Needed: 300 a year of a retainer for the outboard bearing of a robot's drive wheel. The bearing is a sealed 25 x 47 x 12 mm ball bearing. It sits flush in the face of a 17 mm aluminium plate, against a shoulder on the wheel's side, and it alone locates the axle endwise.

From the bearing's centre, the plate's face is flat and free to 38 mm in every direction, and may be tapped. The axle's end stands 4 mm proud of that face and carries a retaining ring that reaches 16 mm from the centre. Both turn, and nothing may touch them. The bearing's inner ring is 32 mm across, and it turns too.

When the wheel scrubs sideways, it can push the bearing out against the part with 1.8 kN. The part comes off at each wheel change. Floors are dry, but washing water may splash it.

A flat ring is enough, because the bearing is flush with the plate. It must press on the outer ring only. The bore is 41 mm, so it overlaps the 47 mm bearing by 3 mm all round and clears the 32 mm inner ring and the retaining ring.

Four M4 screws on a 60 mm circle hold it, each taking 1,800 / 4 = 450 N. The outside is 72 mm, which leaves 2 mm to the edge of the free face.

Thickness follows from bending between the screws and the bearing, about 8 mm apart. Spread round a 52 mm circle, 1,800 × 8 / 163 = 88 N mm per mm; on 3 mm of steel that is about 59 MPa. S235 carries it with room for the uneven pull of four screws. The ring is laser-cut, tumbled and zinc plated, which suits splashes and repeated removal.

CAD program (CadQuery, mm):

```python
"""Bearing cap."""

import cadquery as cq

CAP_PCD = 60
BEARING_CAP_T = 3

result = (
    cq.Workplane("XY")
    .circle(36)
    .circle(41 / 2)
    .extrude(BEARING_CAP_T)
    .faces(">Z")
    .workplane(origin=(0, 0, BEARING_CAP_T))
    .polarArray(CAP_PCD / 2, 45, 360, 4)
    .hole(4.5)
)
```
